This is the front half of a toy robot's head. Origin: the middle of the ear axis, which is x; front −y. The rear half meets it at y 0, with screws at (±31.3, z ±15) in tubes 7.2 across that reach to y −6.85. The tube at (−31.3, −15) reaches to y −8.4 and clamps a leaf switch 3.2 thick, whose two 0.8 wires run along the wall and down the neck.

Inside turns a drum, 32 in radius at its middle and 54 long, on 10 mm journals from x ±27 to ±29.7. At least 44 by 32 of it must show, with no gap for fingers. A plunger 4.4 across, at x 31.6, presses back on the drum's star; its spring seats at y −21.2.

At −x a lever turns on a 9.5 sleeve. Its hub hides a stop 70° wide, from radius 12 outward and from x −38.6 outward; limit the swing to 110°, against 260 N. The lever's spring comes wound, with one leg behind a post in the hub; the helmet takes over that leg at x −39.2, z 9.6. At +x an ear stands on a stem 13 by 16 that hooks behind the wall, and is pulled outward with 90 N. The crown, at z 36, closes round a blade 17 by 3, with a flange 23 by 17 under the wall, that is pulled up with 90 N. The neck, 15.5 across, turns in the torso, whose top is at z −35.3, and ends at z −39.9, with a square-keyed ring in it. 150,000 a year, dropped from 850 mm.

All shafts lie in the plane y 0, so a half shell lets drum, sleeve and neck ring be laid in from behind. It is ABS, injection moulded, 2 thick.

The window is 49 by 36. Its bevelled rim runs inward to 0.6 off the drum, which shuts out fingers. Two webs, 1.2 thick at x ±28.6, carry the journals in half bores of 10.3. The plunger slides in a bore 4.6 wide at its mouth, with a floor for the spring.

Two stops stand outside the shell under the lever's hub, between radii 12 and 15.6. Each is 10 long in the direction of the load, which leaves about 24 mm² at its root: 260 N gives 11 MPa in shear. Bending is worse: the load lands about 3 off the wall, and the root is lopsided, with second moments of 147 and 22 mm⁴ about its centroid and a product of 21 mm⁴. On that, 780 N mm gives about 32 MPa at the stretched corner nearest the ear axis and 29 MPa at the pressed tip. ABS yields near 40, so the stops hold, with little to spare.

The neck ends in a ledge 2.1 deep with half a square hole. One corner is filled, so the ring fits one way only. Half a slot in the crown closes round the blade with 0.1 of play; the blade's flange bears on the wall from below and takes the pull.

The model, in build123d:

```python
"""Front helmet."""

import math
from functools import cache
from build123d import *

WALL = 2.0
RIB = 1.2
DRAFT, LEAST_DRAFT = 0.8, 0.6
PLAY = 0.15  # a side, in moulded bearings and guides
LIP_H = 1.2
PILOT_D = 1.8
BOSS_D = 4.6
TUBE_D = 7.2
LEAD = 0.5  # lead-in chamfers
NECK_Z = 68.2
EAR_Z = 103.5
HELMET_A, HELMET_R = 43.3, 38
EAR_X, CROWN_Z, CHIN_Z = 38, 36.1, NECK_Z + PLAY - EAR_Z
WINDOW = (24.7, 18.1, 3.1, 3.9)  # half width, half height, fullness above and below
BEVEL = (28.4, 21.4, 3, 3.6)
WINDOW_DIP, BEVEL_R = 5, 2
HELMET_SCREW, HELMET_BOSS_Y = (31.3, 15), 6.85  # x and z, four times; how far the bosses end before the seam, but for the one under the leaf switch
WEB_X = 28.6  # webs that carry the drum
NECK_D, NECK_END_Z = 15.5, 63.6  # hollow spigot
NECK_ROOT_D, NECK_ROOT_Z = 19, 66.2  # the spigot's thicker root
NECK_KEY, NECK_KEY_CUT, NECK_LEDGE = 5.5, 1.2, 2.1  # half diagonal, cut corner and depth of the square that keys the click ring one way
WIRE_CLIPS = [(-28.6, -25.3, 39), (-23.5, -29, 31), (-18, -31.85, 23), (-12.5, -32.7, 0)]  # x, z and slope of the slots that keep the lever's wires against the wall
WIRE_RAMP = [(-5, -35), (-9.5, -33.3), (-9.5, -32), (-5, -32)]  # x and z of their way down into the neck
CHIN_PAD = [(6.5, -34), (10, -32.2), (17, -31.4), (25, -28.4), (25, -36), (6.5, -36)]  # x and z of the thickening on each side of the neck
STOP_R = (12, 15.6)
STOP_X = 43.3
SPRING_SPUR = [(37, 9.6), (39.9, 9.6), (42, 11.5), (42, 12.5), (37, 12.5)]  # x and z of the ramp that takes the spring's leg
DRUM_A, DRUM_R, DRUM_X = 42, 32, 27
JOURNAL_D = 10
PLUNGER_X = 31.6
PLUNGER_D = 4.4
PLUNGER_BORE = (9.1, 21.2)
SLEEVE_D = 9.5
CAM_R = 9.4
CAM_LIFT = 1
HUB_R, HUB_X = 18.1, 53
EAR_STEM = (13, 16)
ANCHOR_BLADE = (17, 3, 6.8)
EYE = 5
STACK_T = 3.2
EYE_PLAY, CHEEK_T, CHEEK_LEAD = 0.03, 1, 0.3  # a side, between an eye and its cheeks; their thickness and lead-in
WIRE_D = 0.8
FORWARD = (0, -1, 0)
LEVER_LEAF_Y = CAM_R - CAM_LIFT


def polar(radius, angle):
    return radius * math.cos(math.radians(angle)), radius * math.sin(math.radians(angle))


def rod(start, end, d, draft=DRAFT):
    """A round boss or core pin, d across at its start, widening by its draft toward its end."""
    run = Vector(end) - Vector(start)
    at = Plane(start, z_dir=run)
    if not draft:
        return Solid.make_cylinder(d / 2, run.length, at)
    return Solid.make_cone(d / 2, d / 2 + run.length * math.tan(math.radians(draft)), run.length, at)


def pilot(mouth, way, depth):
    """The cored hole for a thread-forming screw."""
    return rod(mouth, Vector(mouth) + Vector(way) * depth, PILOT_D + 0.1, -LEAST_DRAFT)


def prism(points, at, length, draft=DRAFT):
    """A polygon on the plane `at`, drawn out over length and widening by its draft."""
    near = Wire.make_polygon([Vector(p) for p in points])
    far = near.offset_2d(abs(length) * math.tan(math.radians(draft)), Kind.INTERSECTION) if draft else near
    if not draft:
        return at * Solid.extrude(Face(near), (0, 0, length))
    corners = [min((Vector(v) for v in far.vertices()), key=lambda v: (v - Vector(p)).length) for p in points]
    return at * Solid.make_loft([near, Wire.make_polygon([c + Vector(0, 0, length) for c in corners])], ruled=True)


def block(x, y, z, along="z", draft=0.0):
    """A box between two values on each axis. On the axis `along` it widens by its draft from the first value to the second."""
    spans = {"x": x, "y": y, "z": z}
    start, end = spans.pop(along)
    (u0, u1), (v0, v1) = (sorted(span) for span in spans.values())
    grow = abs(end - start) * math.tan(math.radians(draft))
    ends = [[(u, v) for u, v in ((u0 - g, v0 - g), (u1 + g, v0 - g), (u1 + g, v1 + g), (u0 - g, v1 + g))] for g in (0, grow)]
    k = "xyz".index(along)
    return Solid.make_loft([Wire.make_polygon([(*p[:k], at, *p[k:]) for p in corners]) for corners, at in zip(ends, (start, end))], ruled=True)


def about(middle, width):
    return middle - width / 2, middle + width / 2


def clipped(parts, room):
    """Bosses and ribs, ended inside a shell's wall."""
    return [part & room for part in parts]


def funnel(mouth, way, d, size=LEAD):
    """The lead-in of a hole that runs along `way`."""
    return rod(Vector(mouth) + Vector(way) * (size + 0.1), Vector(mouth) - Vector(way) * 0.1, d - 0.2, 45)


def leaf_seat(at, depth, cheeks):
    """The boss and two close cheeks that take the eye of a leaf switch, and keep it from swinging; the leaf lies on `at`, along x."""
    gap, top = EYE + 2 * EYE_PLAY, cheeks + CHEEK_LEAD
    room = [block(about(0, 2 * EYE), about(0, gap), z, "z", flare) for z, flare in (((0, top), 0), ((cheeks, top + 1), 45), ((0, -depth), -LEAST_DRAFT))]
    return [at * rod((0, 0, 0), (0, 0, -depth), BOSS_D),
            at * block(about(0, 3), about(0, gap + CHEEK_T), (0, -depth), "z", DRAFT),
            *(at * (block(about(0, EYE), (0, s * (gap / 2 + CHEEK_T)), (top, -depth), "z", LEAST_DRAFT) - room) for s in (1, -1))]


LEVER_LEAF = Plane((-HELMET_SCREW[0], -LEVER_LEAF_Y - STACK_T, -HELMET_SCREW[1]), (0, 0, 1), (0, 1, 0))
HELMET_SCREWS = [(s * HELMET_SCREW[0], t * HELMET_SCREW[1], *((-LEVER_LEAF_Y - STACK_T, -LEVER_LEAF_Y) if s == t == -1 else (-HELMET_BOSS_Y, -HELMET_BOSS_Y))) for s, t in ((1, 1), (-1, -1), (1, -1), (-1, 1))]


def barrel(a, r, half_length, arc=360):
    """An ellipsoid about X, cut square at both ends; an arc of 180 gives its front half."""
    end = math.degrees(math.acos(half_length / a))
    with BuildPart() as body:
        with BuildSketch(Plane.XZ):
            with BuildLine():
                add(Edge.make_ellipse(a, r, start_angle=end, end_angle=180 - end))
                rim = r * math.sin(math.radians(end))
                Polyline((half_length, rim), (half_length, 0), (-half_length, 0), (-half_length, rim))
            make_face()
        revolve(axis=Axis.X, revolution_arc=arc)
    return body.part


@cache
def helmet_body(wall=0.0):
    """The front half of the helmet's skin, or of the room `wall` under it."""
    with BuildPart() as body:
        add(barrel(HELMET_A - wall, HELMET_R - wall, EAR_X - wall + 1, 180))
        add(block(about(0, 2 * (EAR_X - wall)), (0, -HELMET_R - 1), (CHIN_Z + wall, CROWN_Z - wall), "y", -DRAFT), mode=Mode.INTERSECT)
    return body.part


def window_funnel(grow=0.0):
    """The bevel from the helmet's skin down to the drum, run out both ways."""
    def on_barrel(outline, a, r, turn):
        c, s = polar(1, turn)
        x, z = (math.copysign(abs(v) ** (2 / outline[2 + (s < 0)]), v) * (half + grow) for v, half in zip((c, s), outline))
        return Vector(x, -math.sqrt(r * r * (1 - x * x / a / a) - z * z), z)

    turns = [90 + 360 * k / 32 for k in range(32)]
    turns = [t - 9 * math.sin(math.radians(4 * t)) for t in turns]
    lines = [(on_barrel(WINDOW, DRUM_A + 0.6, DRUM_R + 0.6, t), on_barrel(BEVEL, HELMET_A, HELMET_R, t)) for t in turns]
    rims = [Edge.make_spline([a + (b - a) * ((y - a.Y) / (b.Y - a.Y)) for a, b in lines], periodic=True, parameters=list(range(33))) for y in (-22.5 + grow, -HELMET_R - 1)]
    quarters = [Wire([rim.trim(k / 4, (k + 1) / 4) for k in range(4)]) for rim in rims]
    return Rot(WINDOW_DIP, 0, 0) * Solid.make_loft(quarters, ruled=True)


def helmet_lip(outer, inner):
    """The band of the seam that lies between two depths under the skin."""
    with BuildPart() as lip:
        with BuildSketch(Plane.XZ):
            Ellipse(HELMET_A - outer, HELMET_R - outer)
            Ellipse(HELMET_A - inner, HELMET_R - inner, mode=Mode.SUBTRACT)
            Rectangle(2 * WEB_X - 4 - outer * 2, 2 * HELMET_R, mode=Mode.INTERSECT)
            Rectangle(2 * (17.5 + outer), 2 * HELMET_R, mode=Mode.SUBTRACT)
        extrude(amount=LIP_H + (1 - outer) + 0.1)
    return lip.part


@cache
def helmet_half():
    """What both helmet shells share, drawn as the front one."""
    neck_end = NECK_END_Z - EAR_Z
    with BuildPart() as shell:
        add(helmet_body())
        add(helmet_body(WALL), mode=Mode.SUBTRACT)
        for s in (1, -1):  # webs for the drum's journals
            add(block(about(s * WEB_X, RIB), (0, -HELMET_R), about(0, 2 * HELMET_SCREW[1]), "y", LEAST_DRAFT) & helmet_body(WALL / 2))
            add(prism([(s * x, z) for x, z in CHIN_PAD], Plane.XZ.offset(LIP_H + 0.4), 20, LEAST_DRAFT) & helmet_body(WALL / 2))  # the wires run between the two shells' pads
        clip = block(about(0, RIB), (0, -14), (-2, 1.3), "y", LEAST_DRAFT) - block(about(0, 3), (0, -1.1), (-2, WIRE_D / 2 + 0.05))
        add([(Location((x, 0, z), (0, slope, 0)) * clip) & helmet_body(WALL / 2) for x, z, slope in WIRE_CLIPS])
        with BuildSketch(Plane.XY.offset(neck_end)):
            Circle(NECK_D / 2)
            split(bisect_by=Plane.XZ, keep=Keep.TOP)
        extrude(amount=CHIN_Z + 1 - neck_end)
        add(rod((0, 0, NECK_ROOT_Z - EAR_Z - 1), (0, 0, CHIN_Z + 1), NECK_ROOT_D, 0) & block(about(0, 22), (0, -11), (NECK_ROOT_Z - EAR_Z, 0), "y", -LEAST_DRAFT))
        add(block(about(0, 20), (0, -10), (neck_end - 1, neck_end + 0.01), "y", LEAST_DRAFT), mode=Mode.SUBTRACT)
        add(rod((0, 0, neck_end), (0, 0, CHIN_Z + 4), NECK_D - 2 * WALL, 0) & block(about(0, 20), (0, -10), (neck_end + NECK_LEDGE - 0.05, 0), "y", -LEAST_DRAFT), mode=Mode.SUBTRACT)
        add(prism([polar(NECK_KEY + 0.1, 90 * k) for k in range(4)], Plane.XY.offset(neck_end - 1), NECK_LEDGE + 1.5, 0), mode=Mode.SUBTRACT)
        add(rod((-WEB_X - 2, 0, 0), (WEB_X + 2, 0, 0), JOURNAL_D + 2 * PLAY, 0), mode=Mode.SUBTRACT)
        add(rod((-EAR_X + 3, 0, 0), (-EAR_X - 1, 0, 0), SLEEVE_D + 2 * PLAY, 0), mode=Mode.SUBTRACT)
        add(block(about(EAR_X - 1, 4), about(0, EAR_STEM[0] + 0.2), about(0, EAR_STEM[1] + 0.2)), mode=Mode.SUBTRACT)
        add(prism(WIRE_RAMP, Plane.XZ, 1.1, 0), mode=Mode.SUBTRACT)
        add(block(about(0, ANCHOR_BLADE[0] + 0.2), about(0, ANCHOR_BLADE[1] + 0.2), (CROWN_Z - 4, CROWN_Z + 1)), mode=Mode.SUBTRACT)
    return shell.part


(inner, outer), (mouth, floor) = STOP_R, PLUNGER_BORE
with BuildPart() as shell:
    add(helmet_half())
    add((window_funnel(1.9) & helmet_body(WALL / 2)) - barrel(DRUM_A + 0.6, DRUM_R + 0.6, DRUM_X + 3))
    add(window_funnel(), mode=Mode.SUBTRACT)
    fillet(shell.edges(Select.NEW).filter_by(lambda edge: edge.length > 10).sort_by(lambda edge: (edge @ 0.5).length)[-4:], BEVEL_R)
    add(helmet_lip(WALL / 2 - 0.05, WALL + 0.4), mode=Mode.SUBTRACT)
    for x, z, face, _ in HELMET_SCREWS:
        add(block(about(x, TUBE_D + 0.6), (face, 1), about(z, TUBE_D + 0.6), "y", DRAFT) & block(about(0, 2 * (WEB_X + 1.5)), (face, 1), about(0, 34)), mode=Mode.SUBTRACT)
        add(rod((x, face, z), (x, -HELMET_R, z), BOSS_D) & helmet_body(WALL / 2))
    add(clipped(leaf_seat(LEVER_LEAF, 14, 2)[1:], helmet_body(WALL / 2)))
    for x, z, face, _ in HELMET_SCREWS:
        add(pilot((x, face, z), FORWARD, max(6, 15 + face)), mode=Mode.SUBTRACT)
    # the plunger's guide, and the filled corner of the neck's key
    add(block((WEB_X, EAR_X - 1.3), (-mouth, -HELMET_R), about(0, PLUNGER_D + 2 * RIB), "y", LEAST_DRAFT) & helmet_body(WALL / 2))
    add([rod((PLUNGER_X, -mouth, 0), (PLUNGER_X, -floor, 0), PLUNGER_D + 0.2, -LEAST_DRAFT), funnel((PLUNGER_X, -mouth, 0), FORWARD, PLUNGER_D + 0.2, 0.3)], mode=Mode.SUBTRACT)
    add(block(about(0, 4), (NECK_KEY_CUT - NECK_KEY - 0.1, -NECK_KEY - 0.2), (NECK_END_Z - EAR_Z + 0.1, NECK_END_Z + NECK_LEDGE - EAR_Z - 0.15)))
    # under the lever: a long stop for each end of its swing, and the spur that lifts the spring's leg off the lever's parking post
    hub = rod((1 - EAR_X, 0, 0), (-HUB_X, 0, 0), 2 * outer, 0)
    add([block((2 - EAR_X, -STOP_X), (0, -outer), (s * inner, s * HUB_R), "y", -LEAST_DRAFT) & hub for s in (1, -1)])
    add(prism([(-x, z) for x, z in SPRING_SPUR], Plane.XZ, 3, -LEAST_DRAFT))

result = shell.part
```
